A spray drone's arm folds sideways about an upright pin, and this sprung bolt must hold it open or folded until a separate nut locks it. The bolt slides in an 8 mm bore in the aluminium root, which runs from 3 mm to 25.5 mm behind the root's face; a slot for the arm's tongue takes the first 3 mm. It drops into a 6.2 mm hole in the arm's aluminium tongue, which starts 2 mm beyond that face and ends at 5 mm; the pin's axis is at 10 mm. As it swings, the tongue comes within 1 mm of the face. A 5 mm spring behind the bolt needs 16.5 mm of length when latched and 12 mm when drawn back. A finger draws the bolt back 4.5 mm by an M3 screw, which hangs down through an 8 mm round hole centred 8 mm behind the face. Someone may push the unlocked arm with 50 N, 718 mm from the pin. Pesticide gets in; 600 are needed a year.

The push makes 50 × 0.718 = 36 N m. The tongue grips the bolt only about 6.5 mm from the pin, so the tip takes about 5.5 kN. That bends its 6 mm neck to roughly 0.7 GPa. The shank fares worse, because the bore holds it only from 3 mm behind the face. The bending still grows just inside the bore's mouth, to what a lever of about 8 mm would give: 5.5 kN × 8 mm = 44 N m. On the shank with its cross hole (43 mm³) that makes about 1 GPa, which soft stainless won't stand. I therefore turn the bolt from 420 stainless and harden it right through to 48 HRC, where it yields at about 1.3 GPa. Hard 420 can still rust in pesticide, so the bolt goes in with waterproof PTFE grease, renewed whenever the nut's thread is greased.

The shank is 7.85 mm across and 21 mm long, so 4.5 mm of the bore stays free behind it as travel. The tip is 5 mm long: it reaches the hole's floor when latched, and clears the swinging tongue by about 0.5 mm when drawn back. A short cone joins tip and shank in place of a sharp corner.

A pocket 5.5 mm wide and 12 mm deep in the back swallows the spring at full draw. The M3 cross hole sits 5.75 mm behind the shoulder. There the grip stays inside its hole at both ends of travel, and solid metal remains between hole and pocket.

CAD program (CadQuery, mm):

```python
"""Fold latch. Along z from its shoulder, with the tip toward +z; when latched, z = 0 lies level with the root's face. The spring lies in its back; the screw in its cross hole hangs down as a grip"""

import cadquery as cq

LEAD_IN = 0.5
LATCH_BORE = 8
LATCH_PLAY = 0.15
LATCH_L = 21
LATCH_TIP = (6, 5)
LATCH_POCKET = (5.5, 12)
LATCH_GRIP_X = -5.75
LATCH_CONE = 0.8  # the hardened tip runs into the shank on a cone that begins so far ahead of the shoulder


def latch_outside():
    r, tip, end = (LATCH_BORE - LATCH_PLAY) / 2, LATCH_TIP[0] / 2, LATCH_TIP[1]
    return [(tip - LEAD_IN, end), (tip, end - LEAD_IN), (tip, LATCH_CONE), (r, -LEAD_IN), (r, -LATCH_L)]


bore, deep = LATCH_POCKET
latch = (
    cq.Workplane("XZ")
    .polyline([(0, LATCH_TIP[1]), *latch_outside(), (bore / 2, -LATCH_L), (bore / 2, deep - LATCH_L), (0, deep - LATCH_L)])
    .close()
    .revolve(360, (0, 0), (0, 1))
)
grip_hole = cq.Workplane("YZ").center(0, LATCH_GRIP_X).circle(3 / 2).extrude(LATCH_BORE, both=True)

result = latch.cut(grip_hole)
```
